The last pinion of a steering servo drives the output gear and takes the highest tooth force in the train.

Heights are from the deck, z = 0.

- Output gear: 54 teeth, module 0.3, 20 degrees, no shift, teeth from z = 3.1 to 7.6, at 11.25 mm centres. It needs 1.53 N m at the peak. Ratio 2.57 to 1.
- A bronze wheel, 2.1 mm thick with its top at z = 10.4 and a hub 7.4 mm across, must be fixed to the pinion and bring in 0.65 N m, both ways.
- The pinion turns on a fixed 2 mm pin, through two brass sleeves 3 mm outside and 2.5 mm long, one at each end.
- Free height on the pin: z = 3.35 to 10.5.
- Yearly need: 20,000. Greased.

At 11.25 mm centres a 54-tooth gear leaves 21 teeth. The tooth force is 1.53 N m / 8.1 mm = 189 N. The pinion is 7 mm long, from z = 3.4 to 10.4, so 4.2 mm of face meets the output gear. That puts roughly 189 / (4.2 x 0.3 x 0.33) = 455 MPa in the roots, many times over. I use 16MnCr5, turned, hobbed and case-hardened: hard flanks over a tough core.

The wheel goes on a stub at the top, 2.1 mm long, where the same teeth are turned down from 6.9 to 6.1 mm. They press into a hole of matching form, so the teeth carry the 0.65 N m at only about 20 MPa. A 0.2 mm chamfer starts the press.

The bore is 3 mm for the sleeves, which leaves 1.3 mm of steel under the tooth roots. Hardening moves the metal, so bore and stub are ground afterwards.

The model, in build123d:

```python
"""Third pinion, drawn upside down: the stub's end lies at z = 0 here, and 10.4 mm above the deck in the servo."""

import functools
import math
from collections import namedtuple
from build123d import *

Teeth = namedtuple("Teeth", "module count shift pressure_angle thinning")
pinion3_teeth = Teeth(0.3, 21, 0, 20, 0.015)
pinion3_len, stub3_d = 7, 6.1
sleeve_d = 3
wheel3_t = 2.1
lead_in, bore_edge = 0.2, 0.1
UP = (Align.CENTER, Align.CENTER, Align.MIN)


def tip_d(teeth):
    return teeth.module * (teeth.count + 2 + 2 * teeth.shift)


def root_d(teeth):
    return teeth.module * (teeth.count - 2.5 + 2 * teeth.shift)


@functools.cache
def gear_outline(teeth, outside=None):
    """Involute teeth with one on +X, turned down to the diameter outside if it is given."""
    module, count, shift, pressure_angle, thinning = teeth
    alpha = math.radians(pressure_angle)
    base, root, tip = module * count / 2 * math.cos(alpha), root_d(teeth) / 2, (outside or tip_d(teeth)) / 2
    foot = max(base, root)
    half = (math.pi / 2 + 2 * shift * math.tan(alpha) - thinning / module) / count + math.tan(alpha) - alpha

    def flank(r, side):
        roll = math.acos(base / max(r, foot))
        turn = side * (half - math.tan(roll) + roll)
        return r * math.cos(turn), r * math.sin(turn)

    with BuildSketch() as tooth:
        with BuildLine():
            for side in (-1, 1):
                ThreePointArc(flank(foot, side), flank(0.6 * foot + 0.4 * tip, side), flank(tip, side))
            ThreePointArc(flank(tip, -1), (tip, 0), flank(tip, 1))
            Polyline(flank(foot, -1), flank(root - module, -1), flank(root - module, 1), flank(foot, 1))
        make_face()
    with BuildSketch() as outline:
        Circle(root)
        with PolarLocations(0, count):
            add(tooth.sketch)
    return outline.sketch


def tooth_gaps(teeth, outside=None):
    with BuildSketch() as gaps:
        Circle(tip_d(teeth) / 2 + 1)
        add(gear_outline(teeth, outside), mode=Mode.SUBTRACT)
    return gaps.sketch


teeth = pinion3_teeth
overall = pinion3_len
stub_d = stub3_d
stub_len = wheel3_t
bore = sleeve_d

with BuildPart() as part:
    with Locations((0, 0, stub_len)):
        Cylinder(tip_d(teeth) / 2, overall - stub_len, align=UP)
    Cylinder(stub_d / 2, stub_len, align=UP)
    chamfer(part.edges().group_by(Axis.Z)[0], lead_in)
    Hole(bore / 2)
    chamfer(part.edges().filter_by(GeomType.CIRCLE).group_by(SortBy.RADIUS)[0], bore_edge)
    extrude(tooth_gaps(teeth), amount=overall, mode=Mode.SUBTRACT)

result = part.part
```
